A fitter tensions the conveyor's belt by turning this part with a 5 mm hexagon key, from either side of the frame, with at most 2.8 N m. It must push two racks equally, or the tail goes crooked.

Measure from the conveyor's centreline and the part's own axis. The racks are of module 1 with a 14.5 degree pressure angle and 9 mm wide. They lie 62 mm to each side, give or take 0.5 mm, with pitch lines 5.65 mm below the axis, and travel 31 mm. Bushes with 8.15 mm bores, 3.2 mm deep, face inward at 68 mm on both sides. Before they are pressed in, the part is passed sideways into the frame through their 13.5 mm seats.

It is greased once, at assembly, and works in a dry room. Yearly need: 2,000.

Two gears on one solid shaft keep the racks together. Turned from one end, the 8 mm shaft carries half the torque, 1.4 N m, to the far gear. Over some 125 mm it twists by 0.3 degrees, so that rack lags by only 0.03 mm.

Ten teeth give a tip diameter of 12.8 mm, which passes the 13.5 mm seats; eleven would need 13.8 mm. The 31 mm of travel take just under one turn. So few teeth would be badly undercut, so the profile is shifted outward by 0.5 mm. Each gear is 11 mm wide and covers its rack wherever it lies.

The part is turned from C45 bar with both journals in one chucking, and the gears are hobbed in line. The journals are 3 mm long, and the gears' faces run 0.2 mm from the bushes. A hexagon socket 6 mm deep is broached in each end, and the part is blackened.

CAD program (build123d, mm):

```python
"""Pinion."""

from math import acos, cos, degrees, hypot, pi, radians, tan
from build123d import *

EAST = (1, 0, 0)
NORTH = (0, 1, 0)
UP = (0, 0, 1)
SIDES = (-1, 1)
LEAD_IN = 0.4
CENTRE_ANGLE = 60
MODULE, PRESSURE_ANGLE = 1, 14.5
PINION_TEETH, PINION_SHIFT, PINION_ADDENDUM, BACKLASH = 10, 0.5, 0.9, 0.1  # shifted against undercut, and topped to keep a tip land of a third of a module
PINION_D = 8
PINION_FACE = 11
PINION_TIP = MODULE * (PINION_TEETH + 2 * (PINION_ADDENDUM + PINION_SHIFT))
SOCKET, SOCKET_L, SOCKET_PILOT, SOCKET_MOUTH = 5.05, 6, (5.1, 9), 6.2  # for a 5 mm key, ISO 2936
RACK_W = 9
RACK_X = 62
CHANNEL_W = RACK_W + 3
BUSH_X = RACK_X + CHANNEL_W / 2
BUSH_PLAY = 0.2
PINION_JOURNAL = 3
PINION_HEAD = BUSH_X - BUSH_PLAY
PINION_END = PINION_HEAD + PINION_JOURNAL


def outline(points, radius=0.0):
    """A closed outline; radius rounds every corner, a point's third number only that corner."""
    clockwise = sum(a[0] * b[1] - a[1] * b[0] for a, b in zip(points, points[1:] + points[:1])) < 0
    with BuildSketch() as sketch:
        with BuildLine():
            Polyline([p[:2] for p in (points[::-1] if clockwise else points)], close=True)
        make_face()
        for r in sorted({p[2] if len(p) > 2 else radius for p in points} - {0}):
            spots = [p for p in points if (p[2] if len(p) > 2 else radius) == r]
            fillet([v for v in sketch.vertices() if any(hypot(v.X - p[0], v.Y - p[1]) < 0.001 for p in spots)], r)
    return sketch.sketch


def prism(sketch, axis, start, end, mode=Mode.ADD, taper=0.0):
    """Extrudes a sketch, drawn in the other two coordinates in their order, along the axis."""
    plane, way = {"X": (Plane.YZ, EAST), "Y": (Plane.XZ, NORTH), "Z": (Plane.XY, UP)}[axis]
    way = Vector(way)
    extrude(Pos(way * start) * (plane * sketch), abs(end - start), way if end > start else -way, taper=taper, mode=mode)


def turned(profile, mode=Mode.ADD):
    """Revolves (radius, z) points about z."""
    revolve(Plane.XZ * outline(profile), Axis.Z, mode=mode)


def point_length(d, angle):
    """The height of a drill's or a centre's cone."""
    return d / 2 / tan(radians(angle / 2))


def hexagon(across):
    with BuildSketch() as sketch:
        RegularPolygon(across / 2, 6, major_radius=False)
    return sketch.sketch


def pinion_section():
    """Involute teeth, one of them on +x."""
    pitch, angle = MODULE * PINION_TEETH / 2, radians(PRESSURE_ANGLE)
    base, root, tip = pitch * cos(angle), pitch + MODULE * (PINION_SHIFT - 1.25), PINION_TIP / 2
    thick = MODULE * (pi / 2 + 2 * PINION_SHIFT * tan(angle)) - BACKLASH

    def flank(r, side):
        roll = acos(min(base / r, 1))
        return Vector(r, 0).rotate(Axis.Z, side * degrees(thick / (2 * pitch) + tan(angle) - angle - tan(roll) + roll))

    with BuildSketch() as tooth:
        with BuildLine():
            for s in SIDES:
                Polyline((0, 0), flank(base, s))
                Spline([flank(base + (tip - base) * (k / 4) ** 2, s) for k in range(5)])
            ThreePointArc(flank(tip, -1), (tip, 0), flank(tip, 1))
        make_face()
    with BuildSketch() as sketch:
        Circle(root)
        with PolarLocations(0, PINION_TEETH):
            add(tooth.sketch)
    return sketch.sketch


pilot, depth = SOCKET_PILOT
socket = [(0, 0), (SOCKET_MOUTH / 2, 0), (pilot / 2, point_length(SOCKET_MOUTH - pilot, CENTRE_ANGLE)), (pilot / 2, depth), (0, depth + point_length(pilot, 140))]
with BuildPart() as piece:
    Cylinder(PINION_D / 2, 2 * PINION_END)
    chamfer(piece.edges().filter_by(GeomType.CIRCLE), LEAD_IN)
    for s in SIDES:
        prism(pinion_section(), "Z", s * (PINION_HEAD - PINION_FACE), s * PINION_HEAD)
        turned([(r, s * (PINION_END - z)) for r, z in socket], Mode.SUBTRACT)
        prism(hexagon(SOCKET), "Z", s * PINION_END, s * (PINION_END - SOCKET_L), Mode.SUBTRACT)

result = piece.part
```
